This lid closes a computer box on a robot's chest and carries the computer on its inner side. Heights are from a level 2 mm above the box's lower edge. The box's flat rim has corners 75 mm to each side at 268 mm, 76 at 140, 74 at 70 and 58 at -2, each rounded to a radius of 10. It offers bosses for thread-forming screws of 2.9 mm at ±67 mm (height 258), ±69 (130) and ±51 (8). The computer reaches into the box through an opening in its front wall, 57 mm to each side and from 187 to 254 mm high. The computer, 90 x 62 x 20 mm and 190 g, has its middle 11 mm to the robot's left at 220 mm, with holes at ±41.5 and ±27.5 mm from there. It gives off 15 W and has its own fan. Outside, a flat place is needed for a USB hub 124 mm wide, from 24 to 56 mm high. Indoor use; 1,000 a year.

A light cover with bosses, air slots and a neat outer face is a moulding at this volume. PC-ABS stands the warmth of the computer and the knocks of daily handling.

The lid is 9 mm deep with walls of 2.5 mm, and narrows toward its face so that it leaves the mould. At each of the six screws a post of 6.4 mm runs from the face to the rim, so a tight screw presses on the box and doesn't bow the lid.

Four cored bosses of 6.2 mm take thread-forming screws for the computer. They end 1 mm behind the rim's plane.

Fifteen slots of 76 x 1.8 mm, from 160 to 218 mm high, give about 2,050 mm² for air. One boss stands over the end of a slot and loses a little of its root there, which a 190 g computer allows. The face is flat where the hub is glued on, though the hub's lower corners overhang it by up to 3 mm. Below 20 mm it steps back by 5 mm.

CAD program (CadQuery, mm):

```python
"""Box lid. x points forward out of the chest, y to the robot's left, and z is the height; the box's rim lies at x = 104."""

import math
import cadquery as cq

FAR = 600

TAPPING_PILOT = 2.3
SHELL_WALL = 2.5
BOX_SEAM = 104
BOX_FACE = 113
BOX_STEP = (108, 20)
BOX_EDGE = [(75, 268), (76, 140), (74, 70), (58, -2)]
BOX_SCREWS = [(way * y, z) for y, z in ((67, 258), (69, 130), (51, 8)) for way in (1, -1)]
BOX_GRILLE = (7, 76, 160, 15, 4, 1.8)  # middle, width, lowest slot, slots, pitch, height
BOX_COMPUTER, BOX_COMPUTER_Y, BOX_COMPUTER_Z = (90, 62, 20), 11, 220


def place(solid, points):
    """Copies of a solid drawn along z, turned to look along x, at the (y, z) points."""
    return cq.Workplane("YZ").pushPoints(points).eachpoint(lambda loc: solid.moved(loc), True)


def rods(points, d, x0, x1, d1):
    """Cones along x from diameter d at x0 to d1 at x1."""
    return place(cq.Solid.makeCone(d / 2, d1 / 2, x1 - x0, cq.Vector(0, 0, x0), cq.Vector(0, 0, 1)), points)


def outline(points, r, x):
    """The closed outline of points at the height x, with corners of radius r."""
    wire = cq.Wire.makePolygon([cq.Vector(u, v, 0) for u, v in points], close=True)
    return wire.fillet2D(r, wire.Vertices()).moved(cq.Location(cq.Vector(0, 0, x)))


def oblong(width, height):
    u, v = width / 2, height / 2
    return [(-u, -v), (u, -v), (u, v), (-u, v)]


def slots(middle, width, low, count, pitch, height, outside, inside):
    """A row of air slots through a wall that looks along x."""
    less = 2 * abs(outside - inside) * math.tan(math.radians(0.6))
    slot = cq.Solid.makeLoft(
        [
            outline(oblong(width, height), 0.4, outside),
            outline(oblong(width - less, height - less), 0.4, inside),
        ],
        True,
    )
    return place(slot, [(middle, low + height / 2 + k * pitch) for k in range(count)])


def corners(u, v):
    return [(i * u, k * v) for i in (1, -1) for k in (1, -1)]


def box_outline(x, more):
    half = [(y + more, z + more * (z > 200) - more * (z < 0)) for y, z in BOX_EDGE]
    return outline(half + [(-y, z) for y, z in half[::-1]], 10 + more * 0.3, x)


def box_loft(*sections):
    return place(cq.Solid.makeLoft([box_outline(x, more) for x, more in sections], True), [(0, 0)])


def lid_body(wall=0):
    """With wall: the room inside."""
    x, z = BOX_STEP[0] - wall, BOX_STEP[1] + wall
    step = (
        cq.Workplane("XZ")
        .polyline([(x, -FAR), (x, z), (x + 30, z + 2), (x + 30, -FAR)])
        .close()
        .extrude(FAR, both=True)
    )
    return box_loft(
        (BOX_SEAM - wall, -wall),
        (BOX_SEAM + 3, -0.1 - wall),
        (BOX_FACE - 3 - wall / 2, -1 - wall),
        (BOX_FACE - wall, -4 - wall / 2),
    ).cut(step)


BOX_COMPUTER_HOLES = [
    (BOX_COMPUTER_Y + u, BOX_COMPUTER_Z + v)
    for u, v in corners(BOX_COMPUTER[0] / 2 - 3.5, BOX_COMPUTER[1] / 2 - 3.5)
]

# moulded bosses for thread-forming screws, growing from their mouths along the draft, and cored down to the wall
mouth = BOX_SEAM - 1
floor = BOX_FACE - SHELL_WALL
bosses = rods(BOX_COMPUTER_HOLES, 6.2, mouth, mouth + 8, 6.2 + 16 * math.tan(math.radians(0.6)))
core = TAPPING_PILOT + 0.1
cores = rods(BOX_COMPUTER_HOLES, core, mouth - 0.1, floor, core - 0.8 * (floor - mouth + 0.1) / 40.1)

feet = rods(BOX_SCREWS, 6.4, BOX_SEAM, BOX_SEAM + 10, 6.7)
room = lid_body(SHELL_WALL).cut(bosses).cut(feet)

result = (
    lid_body()
    .union(bosses)
    .cut(room)
    .cut(cores)
    .cut(slots(*BOX_GRILLE, BOX_FACE + 1, BOX_FACE - 4))
    .cut(rods(BOX_SCREWS, 3.6, BOX_SEAM - 1, BOX_SEAM + 10, 3.3))
)
```
